Two air cylinders stand side by side on one 25 mm pin, and this boss holds the pin's middle. The cylinders' eyes are 70 mm wide and centred 90 mm to either side of a 15 mm upright rib, to which the boss is welded through a 46.4 mm hole; each eye pulls up to 8.75 kN square to the pin and swings a few degrees, while the pin must neither turn nor slide. The machine works indoors, and 60 bosses a year are wanted.

The eyes leave 110 mm between their inner faces, so the boss is 109 mm long: 1 mm of play in all, and the shortest free length of pin. It is turned from S355, which welds to the rib without trouble, at 46 mm outside and 25 mm inside.

Each pull acts 82.5 mm from the rib's face, which makes 722 Nm there. The boss alone carries that at 83 MPa.

Welding in the middle would pull the bore out of true, so it is finished afterwards. An M8 cross thread, 32 mm from the middle, takes a set screw that locks the pin. It lies clear of the weld and towards one end, where the bending is lower. All end edges have 1 mm chamfers, which help the pin in.

The model, in CadQuery:

```python
"""Foot boss, along z from one end at z = 0; the rib's middle lies at half its length."""

import cadquery as cq

END_PLAY = 1
LEAD_IN = 1
FOOT_BOSS_D = 46
FOOT_PIN = 25
FOOT_SET_AT = 32
BALANCE_Y = 90
BALANCE_EYE_W = 70
FOOT_BOSS_LONG = 2 * BALANCE_Y - BALANCE_EYE_W - END_PLAY

boss = (
    cq.Workplane("XY")
    .circle(FOOT_BOSS_D / 2)
    .circle(FOOT_PIN / 2)
    .extrude(FOOT_BOSS_LONG)
    .faces("<Z or >Z")
    .edges()
    .chamfer(LEAD_IN)
)

# set screw
set_screw = (
    cq.Workplane("YZ", origin=(0, 0, FOOT_BOSS_LONG / 2 + FOOT_SET_AT))
    .circle(8 / 2)
    .extrude(FOOT_BOSS_D)
)

result = boss.cut(set_screw)
```
